- Holds the shoulder servo of a small robot arm on its turntable.
- Datum: turning axis on the turntable's top face; x across, y to the rear, z up.
- Servo: 45 long along x, centred; y -12.5 to 27.5; output axis at y 0, z 19; 20 high. Each end has a 12 mm boss on that axis, 1.5 high, and pilot holes for 2.2 tapping screws at y -9.5 and 24.5, z 12 and 26. At the +x end the two front holes are taken by the servo's own screws.
- Discs of 21 mm turn on the output axis, 4 mm outside each end.
- Turntable: M3 holes at x ±11, y -7 and 10. A cable grommet, 21 across and 2 high, stands at y 22.
- Torque about the output axis: 1.21 N m held, 2.5 N m at stall. No play may show.
- Assembled by hand, without shims. 2,000 a year.

A servo that rocks in its seat shows at the fingertips, so location comes first. The seat is a U folded from 2 mm 5052-H32, 45.3 mm inside, and the screws draw its legs onto the case. Both bosses drop into open saddles cut to a 12.1 mm circle, which set the axis at z 19 while the screws go in.

Six screws hold it: two at the tail of each wall and two at the nose of the -x wall, which is taller there to reach them. All are countersunk at 90°, because a cone in a cone leaves no play where a plain hole would. At stall the nose screws and the tail screws, 34 mm apart, pull against each other with at most 2.5 / 0.034 = 74 N.

The walls end 2.15 mm outside the case, inside the turning discs. A 23 mm wide notch in the floor clears the grommet. The holes are drilled and countersunk in a jig after folding, and the piece is anodised.

The part in FreeCAD (millimetres):

```python
"""Shoulder seat."""

import FreeCAD as App
import Part
from FreeCAD import Vector

SHOULDER_Z = 81
THICK = 2  # the sheet; every bend has an inner radius of one thickness
CLEAR_M3 = 3.4
CLEAR_TAPPING = 2.4
SUNK_HEAD = 4
FOLD_PLAY = 0.3  # between a folded U and what it slips over or into; the screws draw its legs tight
PLATE_T = 2.5
CUP_H = 10.5
PLATE_TOP = CUP_H + PLATE_T
STANDOFF_L = 35
BEARING_W = 10
LEAD_Y = 22
GROMMET_D = 21
RING_Z = PLATE_TOP + STANDOFF_L
BEARING_Z = RING_Z + THICK
TABLE_Z = BEARING_Z + BEARING_W + THICK
STRONG_NOSE = 12.5
STRONG_T = 45
STRONG_HOLES = [(x, y) for x in (-9.5, 24.5) for y in (-7, 7)]
BOSS_D = 12
SEAT_FRONT, SEAT_REAR, SEAT_LOW, SEAT_HIGH, SEAT_RAMP = -13.5, 28, 9, 29.5, (12, 19)
SADDLE_D, SADDLE_HALF, SADDLE_TOP = BOSS_D + 0.1, 7, 16  # both bosses of the servo lie in saddles
SEAT_HALF, SEAT_AXIS = (STRONG_T + FOLD_PLAY) / 2 + THICK, SHOULDER_Z - TABLE_Z
SEAT_BOLTS = [(x, y) for x in (-11, 11) for y in (-7, 10)]


def trough(half, floor, radius):
    """Block with its two lower long edges rounded."""
    block = Part.makeBox(2 * half, 2 * SEAT_REAR, SEAT_HIGH - floor, Vector(-half, -SEAT_REAR, floor))
    bends = [e for e in block.Edges if e.BoundBox.YLength > 1 and e.CenterOfMass.z < floor + 0.01]
    return block.makeFillet(radius, bends)


def wall(outline, width):
    """Prism along x from an outline of (y, z) points."""
    points = [Vector(0, y, z) for y, z in outline]
    return Part.Face(Part.makePolygon(points + points[:1])).extrude(Vector(width, 0, 0))


def slot(end, across, along):
    """Face of a slot with one round end: its centre, the half width and the way out."""
    tip = end - Vector(along).normalize() * across.Length
    bend = Part.Arc(end - across, tip, end + across).toShape()
    sides = Part.makePolygon([end + across, end + across + along, end - across + along, end - across])
    return Part.Face(Part.Wire([bend] + sides.Edges))


SEAT_SCREWS = [(side * SEAT_HALF, x, SEAT_AXIS + y) for side, holes in ((1, STRONG_HOLES[2:]), (-1, STRONG_HOLES)) for x, y in holes]


def seat_blank():
    rear = [(SEAT_FRONT, SEAT_LOW), (SEAT_FRONT, 0), (SEAT_REAR, 0), (SEAT_REAR, SEAT_HIGH)]
    saddle = [(SADDLE_HALF, SEAT_LOW), (SADDLE_HALF, SADDLE_TOP), (-SADDLE_HALF, SADDLE_TOP), (-SADDLE_HALF, SEAT_LOW)]

    near = wall(rear + [(SEAT_RAMP[1], SEAT_HIGH), (SEAT_RAMP[0], SEAT_LOW)] + saddle, SEAT_HALF)
    near = near.makeFillet(2, [
        e for e in near.Edges
        if e.BoundBox.XLength > 1 and e.CenterOfMass.z > 1 and abs(e.CenterOfMass.y) > SADDLE_HALF + 1
    ])

    # the -x wall rises to the servo's nose screws
    far = wall(rear + [(-STRONG_NOSE, SEAT_HIGH), (-STRONG_NOSE, SEAT_LOW + 2)], -SEAT_HALF)
    far = far.makeFillet(2, [
        e for e in far.Edges
        if e.BoundBox.XLength > 1 and e.CenterOfMass.z > SEAT_HIGH - 0.01
    ])

    bosses = slot(Vector(-SEAT_HALF, 0, SEAT_AXIS), Vector(0, SADDLE_D / 2, 0), Vector(0, 0, SEAT_HIGH))
    walls = near.fuse(far).removeSplitter().cut(bosses.extrude(Vector(2 * SEAT_HALF, 0, 0)))

    sheet = trough(SEAT_HALF, 0, 2 * THICK).cut(trough(SEAT_HALF - THICK, THICK, THICK))
    seat = sheet.common(walls).removeSplitter()

    # notch round the grommet
    notch = slot(Vector(0, LEAD_Y, 0), Vector((GROMMET_D + 2) / 2, 0, 0), Vector(0, SEAT_REAR, 0))
    seat = seat.cut(notch.extrude(Vector(0, 0, THICK)))
    for x, y in SEAT_BOLTS:
        seat = seat.cut(Part.makeCylinder(CLEAR_M3 / 2, THICK, Vector(x, y, 0)))
    return seat


seat = seat_blank()
for at in SEAT_SCREWS:  # the screws' cones leave the servo no play
    inward = Vector(-1 if at[0] > 0 else 1, 0, 0)
    hole = Part.makeCylinder(CLEAR_TAPPING / 2, THICK, Vector(*at), inward)
    sink = Part.makeCone(SUNK_HEAD / 2, CLEAR_TAPPING / 2, (SUNK_HEAD - CLEAR_TAPPING) / 2, Vector(*at), inward)
    seat = seat.cut(hole.fuse(sink))

result = seat.removeSplitter()
Part.show(result)
```
